- Upper cheek of a drone's folding-arm hinge. Datum: pin axis at the hinge's mid-height; x outward, y rearward, z up.
- Pin: 5 mm, pressed into the block below but a loose fit here, top at z 19. It must stay captive and takes 145 N sideways here at full thrust (20 N at 231 mm).
- Hinge block: two posts end at z 12, at (-14.1, -19.5) and (5.9, 26). Each has a tapered spigot 4.9 mm wide and 0.75 mm high, and a pilot for a 2.9 mm screw.
- The arm's knuckle turns just below z 12; a wave washer there pushes up with 60 N.
- Lock button at (-6.5, -6.5): 9 mm across, top at z 21.6, pressed 4.2 mm by a finger. Its rim, 10.2 mm across, lies at z 16.4 to 17.2, may rise 1 mm, and must not escape.
- Fuselage side at x -19. A rubber lead clamp there stands 0.5 mm proud of z 12 and must be pushed down.
- Outdoors, -20 to +50 °C; 20,000 a year.

Everything here lies along the pin, so a two-plate mould makes the part in PA6-GF30 without slides. The cheek is a 3.5 mm plate whose flat underside presses the washer and the lead clamp.

The plate alone is too thin for the pin, so a boss 11 mm across rises round a blind bore. The pin bears on 6.1 mm, and 145 / (5 x 6.1) gives 5 MPa. The bore ends at z 19.6, which leaves 0.6 mm of end play under a 1 mm roof. The roof's top stays 1 mm below the button.

A collar guards the button up to z 19.1, so 2.5 mm stands out for the finger, and its dished top lets the finger follow. Inside, a 10.8 mm recess takes the button's rim, and the 9.4 mm hole above it keeps the rim in.

Tapered sockets fit over the posts' spigots, so side load does not rest on the two screws. The screw heads are sunk 1 mm.

The part in CadQuery (millimetres):

```python
"""Rear left hinge cap."""

import math
import cadquery as cq

DRAFT = 1
TAP_CLEAR = 3.3
FLANK_OUT = 53
HINGE_X = 72
REAR = dict(open=-43)
HINGE_BACK = HINGE_X - FLANK_OUT
HINGE_GAP = 12
CHEEK = 3.5
PIN_D = 5
PIN_L = 40
PIN_FOOT = -21
PIN_BOSS = (9.4, 11)
PIN_END_PLAY, PIN_ROOF, PIN_DOME, PIN_DOME_LEAN = 0.6, 1, 8.8, 35  # the pin is captive between blind holes in block and cap
PIN_CEILING = PIN_FOOT + PIN_L + PIN_END_PLAY
FOLD_POST, STOP_POST, POST_SPIGOT, CAP_SINK = (-14.1, 19.5), (22, -15), (4.9, 0.75), 1
BOLT_R = 9.2
BOLT_ANGLE = 135
KEY_RISE = 1
BUTTON_D, BUTTON_Z, BUTTON_RIM, BUTTON_GUARD = 9, (16.4, 21.6), (10.2, 0.8), 19.1


def outline(points, z, grow=0.0):
    """A closed convex anticlockwise outline at z through (x, y, corner radius), moved outward by grow."""
    spots = [cq.Vector(p[0], p[1], z) for p in points]
    corners = []
    for k, spot in enumerate(spots):
        into = (spot - spots[k - 1]).normalized()
        onward = (spots[(k + 1) % len(spots)] - spot).normalized()
        turn = into.getAngle(onward)
        out = (into - onward).normalized()
        tip = spot + out * (grow / math.cos(turn / 2))
        radius = points[k][2] + grow if len(points[k]) > 2 else 0
        reach, bulge = radius * math.tan(turn / 2), radius / math.cos(turn / 2) - radius
        corners.append((tip - into * reach, tip - out * bulge, tip + onward * reach))
    edges = []
    for corner, following in zip(corners, corners[1:] + corners[:1]):
        if (corner[2] - corner[0]).Length > 1e-6:
            edges.append(cq.Edge.makeThreePointArc(*corner))
        edges.append(cq.Edge.makeLine(corner[2], following[0]))
    return cq.Wire.assembleEdges(edges)


def spun(profile, centre=(0, 0)):
    """A solid of revolution from (radius, height)."""
    return (
        cq.Workplane("XZ", origin=(*centre, 0))
        .polyline(profile)
        .close()
        .revolve(360, (0, 0), (0, 1))
    )


def peg(d, start, end, centre=(0, 0), draft=0.0):
    """A round boss or hole of diameter d at start, narrowing by the draft toward end."""
    end_radius = d / 2 - abs(end - start) * math.tan(math.radians(draft))
    return spun([(0, start), (d / 2, start), (end_radius, end), (0, end)], centre)


def polar(radius, angle):
    return radius * math.cos(math.radians(angle)), radius * math.sin(math.radians(angle))


def turned(point, angle):
    c, s = polar(1, angle)
    return (point[0] * c - point[1] * s, point[0] * s + point[1] * c, *point[2:])


BOLT_AT = polar(BOLT_R, BOLT_ANGLE)


def cheek_outline(arm):
    return [(-HINGE_BACK, -14.6), turned((27, -19.6, 3.4), arm["open"]), turned((27, -3, 6), arm["open"]), (19, 7, 10), (6, 18, 10), (-10, 24, 3), (-HINGE_BACK, 24)]


def hinge_posts(arm):
    return [FOLD_POST, turned(STOP_POST, arm["open"])]


def pin_hole(d, mouth, end):
    way = math.copysign(0.4, end - mouth)
    return spun([(0, mouth), (d / 2 + 0.4, mouth), (d / 2, mouth + way), (d / 2, end), (0, end)])


arm = REAR
posts = hinge_posts(arm)
top, dish = HINGE_GAP + CHEEK, BUTTON_GUARD - 0.4

cheek = cq.Solid.makeLoft(
    [
        outline(cheek_outline(arm), HINGE_GAP, -0.1),
        outline(cheek_outline(arm), top, -0.1 - CHEEK * math.tan(math.radians(6))),
    ],
    True,
)
cap = (
    cq.Workplane(obj=cheek)
    .union(peg(BUTTON_D + 5, top, BUTTON_GUARD, BOLT_AT, 6))
    .union(peg(PIN_BOSS[1], top, BUTTON_GUARD, draft=6))
    # the guard is dished for the finger
    .cut(peg(BUTTON_D + 0.4, dish, BUTTON_GUARD, BOLT_AT, -65))
    # the roof over the pin stays lower than the button
    .union(peg(PIN_DOME, dish, PIN_CEILING + PIN_ROOF, draft=PIN_DOME_LEAN))
    .cut(peg(BUTTON_D + 0.4, 0, 30, BOLT_AT))
)

# For the pin, for the posts' spigots, and for the rim that keeps the button captive.
rim, high = BUTTON_RIM
cap = cap.cut(pin_hole(PIN_D + 0.03, HINGE_GAP, PIN_CEILING))
cap = cap.cut(peg(rim + 0.6, HINGE_GAP, BUTTON_Z[0] + high + KEY_RISE, BOLT_AT, DRAFT))
for c in posts:
    cap = (
        cap.cut(peg(POST_SPIGOT[0] + 0.1, HINGE_GAP, HINGE_GAP + POST_SPIGOT[1] + 0.1, c, 15))
        .cut(peg(TAP_CLEAR, 0, 30, c))
        .cut(peg(5.8, top - CAP_SINK, 30, c))
    )

result = cap.mirror("XZ")
```
